This part closes a 700 bar cylinder and joins it to a hand pump. It must hold the load, let it down by hand, spill at 700 bar, and offer filling and an M12 x 1 gauge connection. Datum: its front shoulder, rearwards positive.

- Barrel: 56 mm bore up to −20 mm, M60 x 1.5 thread from −17 to −3 mm, then a clamped 3 mm plate.
- Return spring, 47.5 mm outside, up to 700 N, on a 1.5 mm disc whose rear face is at 13 mm. The room round it carries no oil.
- Floating 8 mm feed tube, ending at 22.3 mm. Its 12 mm retaining clip lies behind the disc, from 13.2 to 14 mm.
- Pump: M20 x 1.5, its washer on the rear face at 66 mm, its 18 mm nose reaching 45.5 mm. A 6 mm outlet ball in the nose needs a spring behind it.
- Reservoir: 72 mm shell bore from 38 mm; rubber bead, 8 mm long, from 44 mm on a 62 mm diameter. Oil inside it, air outside.
- Release knob, on top, on a right-hand screw: its 7 mm wide wing opens anticlockwise, seen from above, and must stop 38° past pointing rearwards. Its underside is then 41.4 mm above the block's axis.

600 a year, outdoors.

Everything meets in one body, so I turn it from C45 bar to 78 mm in diameter, and cross drill it. The spring's room is vented by a 3 mm hole. The M60 thread then carries little more than the oil's thrust in the feed tube's port, 50 mm² × 70 MPa = 3.5 kN, and the spring.

A nose of 55.96 mm centres the block in the barrel. Release valve, gauge port and fill port lie in one plane at 27 mm, where a 4 mm gallery rises from the gauge port underneath. Above it is the release valve, a ball on a 3 mm seat; 500 N hold it at 700 bar. The fill port is at the side. Both open to the reservoir through 5 mm holes in the rear face. A 4 x 16 mm dowel pin, pressed in beside the release valve, stops the knob's wing, so that the release screw cannot be turned out.

The overload valve sits in that rear face too, inside the bladder, where its setting cannot be disturbed from outside. The gauge port is shut by a ball on a reamed seat under a set screw. A 4.5 mm pocket in front of the pump's nose holds the outlet spring.

The model, in CadQuery:

```python
"""Valve block."""

from math import asin, cos, radians, sin, sqrt, tan
import cadquery as cq

BORE = 56
TUBE_D = 8
TUBE_GROOVE = (33, 4, 11.3)
BODY_D = 78
BODY_SEAM = 38
BODY_STEP = 44
BODY_L = 66
BODY_NOSE, BODY_THREAD, BODY_RELIEF = -27, (60, 1.5, -16, -6), (-6, 3, 57.6)  # the nose centres the block in the cylinder's bore
SHELL_BORE, BLADDER_D, BEAD_GROOVE = 72, 64, (BODY_STEP, 8.5, 62)
BODY_OUT = [(BODY_NOSE, -16, BORE - 0.04, 1, 0), (-16, 0, BODY_THREAD[0], 1, 0), (0, BODY_SEAM, BODY_D, 0.5, 0.3), (BODY_SEAM, BODY_STEP, SHELL_BORE - 0.1, 0, 0.5),
            (BODY_STEP, BODY_L, BLADDER_D, 0, 1.5)]
POCKET_D, POCKET_X, TUBE_FLOOR, PUMP_FLOOR, VALVE_X = 49, 13, 23, 44, 27
BODY_FRONT = [(BODY_NOSE, POCKET_X, POCKET_D, 0.5, 0), (POCKET_X, 14.2, 13, 0, 0), (14.2, TUBE_FLOOR, TUBE_D, 0.5, 0)]
TUBE_PORT_GROOVE, PUMP_PORT = (16.3, *TUBE_GROOVE[1:]), (20, 1.5, PUMP_FLOOR + 3, BODY_L)
SEAT_D = 4
CHAMBER_D = 8.5
GLAND_D = 12
NEST_D = 4.5
NEST_L = 5
SEAT = dict(d=SEAT_D - 0.2, ream=SEAT_D)  # each ball's seat is reamed, and coined with the ball at assembly
WAY_D, TRANSFER_R, RETURN_D, RETURN_R, GALLERY_R = 4.5, 6.5, 5, 19, 30
RELEASE_DEPTH, RELEASE_SEAT_D, RELEASE_GLAND, PORT_GLAND = 24.5, 3, 8, 6  # 500 N on the ball hold 700 bar
OVERLOAD_R = 20
OVERLOAD_FLOOR = 34
FINE_D = 12
FINE_PITCH = 1
GAUGE_D = 12
GAUGE_DEPTH = 12.5
POINT = 1 / tan(radians(59))  # height of a drill's point for each millimetre of radius
RELEASE_FLOOR = BODY_D / 2 - RELEASE_GLAND
KNOB_SET = 218
KNOB_TURN = 180
WING_W = 7
STOP_R = 13
STOP_D = 4
STOP_Z = 29
STOP_ANGLE = radians(KNOB_SET + KNOB_TURN) + asin((WING_W + STOP_D) / 2 / STOP_R)
STOP_AT = (VALVE_X + STOP_R * cos(STOP_ANGLE), STOP_R * sin(STOP_ANGLE))


def radial(y, z, gland):
    """A sealed M10 port of the block, on the side (y, z), with its way to the bladder."""
    port = dict(at=(VALVE_X, y * BODY_D / 2, z * BODY_D / 2), along=(0, -y, -z))
    return [dict(at=(BODY_L, y * RETURN_R, z * RETURN_R), along=(-1, 0, 0), d=RETURN_D, depth=BODY_L - VALVE_X - 2),
            dict(port, d=GLAND_D - 0.2, depth=gland, ream=GLAND_D, countersink=GLAND_D + 2), dict(port, d=CHAMBER_D, depth=RELEASE_DEPTH, tap=10, tap_depth=22)]


BODY_HOLES = [
    *radial(0, 1, RELEASE_GLAND), *radial(1, 0, PORT_GLAND),
    dict(at=(VALVE_X, 0, RELEASE_FLOOR), along=(0, 0, -1), d=RELEASE_SEAT_D - 0.1, depth=RELEASE_FLOOR - 4, ream=RELEASE_SEAT_D),  # release seat; the drill's 10 mm collet nut goes into the gland
    dict(at=(VALVE_X, 0, -BODY_D / 2), along=(0, 0, 1), d=GAUGE_D - FINE_PITCH, depth=GAUGE_DEPTH, tap=GAUGE_D, tap_depth=GAUGE_DEPTH - 1.5 * FINE_PITCH),  # gauge port
    dict(SEAT, at=(VALVE_X, 0, -GALLERY_R), along=(0, 0, 1), depth=GALLERY_R + 4),  # pressure gallery and the seat of the gauge port's ball; the drill's collet nut goes into the port
    dict(at=(BODY_L, 0, -OVERLOAD_R), along=(-1, 0, 0), d=WAY_D, depth=BODY_L - VALVE_X),  # to the overload valve
    dict(at=(TUBE_FLOOR, 0, 0), along=(1, 0, 0), d=WAY_D, depth=VALVE_X - TUBE_FLOOR),  # to the feed tube
    dict(at=(BODY_L, 0, TRANSFER_R), along=(-1, 0, 0), d=WAY_D, depth=BODY_L - VALVE_X),  # from the outlet valve
    dict(at=(POCKET_X / 2, 0, -BODY_D / 2), along=(0, 0, 1), d=3, depth=16),  # vent of the spring's room
    dict(at=(BODY_SEAM / 2, BODY_D / 2 / sqrt(2), -BODY_D / 2 / sqrt(2)), along=(0, -1, 1), d=8, depth=7),  # for a pin spanner
    dict(at=(*STOP_AT, BODY_D / 2), along=(0, 0, -1), d=STOP_D - 0.2, depth=BODY_D / 2 - STOP_Z + 1, ream=STOP_D - 0.03)]


def contour(rows, bore=False):
    """Corners (x, radius) of a turned outline. A bore's chamfers open its mouths."""
    side = -1 if bore else 1
    points = []
    for x0, x1, d, a, b in rows:
        for point in (x0, d / 2 - side * a), (x0 + a, d / 2), (x1 - b, d / 2), (x1, d / 2 - side * b):
            if not points or point != points[-1]:
                points.append(point)
    return points


def spin(rows, bore=False):
    """Revolves rows about x: as a solid, or as the void of a bore."""
    points = contour(rows, bore)
    points = [(points[0][0], 0), *points, (points[-1][0], 0)]
    return cq.Workplane("XY").polyline(points).close().revolve(360, (0, 0, 0), (1, 0, 0))


def bore(x0, x1, d):
    return cq.Workplane("YZ", origin=(x0, 0, 0)).circle(d / 2).extrude(x1 - x0)


def groove(x, width, d):
    return cq.Workplane("YZ", origin=(x, 0, 0)).circle(d).circle(d / 2).extrude(width)


def drill(body, at, along, d, depth, ream=0, tap=0, tap_depth=0, countersink=0):
    """A drilled hole with its point; reamed, tapped or countersunk if so listed."""
    at, along = cq.Vector(*at), cq.Vector(*along).normalized()
    body = body.cut(cq.Solid.makeCylinder((ream or d) / 2, depth, at, along))
    if tap:
        body = body.cut(cq.Solid.makeCylinder(tap / 2, tap_depth, at, along))
    if countersink:
        body = body.cut(cq.Solid.makeCone(countersink / 2, 0, countersink / 2, at, along))
    return body.cut(cq.Solid.makeCone(d / 2, 0, d / 2 * POINT, at + along * depth, along))


body = (
    spin(BODY_OUT)
    .cut(groove(*BODY_RELIEF))
    .cut(groove(*BEAD_GROOVE))
    .cut(spin(BODY_FRONT, bore=True))
    .cut(bore(TUBE_PORT_GROOVE[0], TUBE_PORT_GROOVE[0] + TUBE_PORT_GROOVE[1], TUBE_PORT_GROOVE[2]))
    .cut(spin([(PUMP_FLOOR - NEST_L, PUMP_FLOOR, NEST_D, 0, 0), (PUMP_FLOOR, BODY_L, 18.5, 0, 0)], bore=True))
    .cut(bore(*PUMP_PORT[2:], PUMP_PORT[0]))
    .copyWorkplane(cq.Workplane("YZ", origin=(BODY_L, 0, -OVERLOAD_R)))
    .cboreHole(FINE_D - FINE_PITCH, FINE_D, BODY_L - OVERLOAD_FLOOR - 2 * FINE_PITCH, BODY_L - OVERLOAD_FLOOR)
)
for hole in BODY_HOLES:
    body = drill(body, **hole)

result = body
```
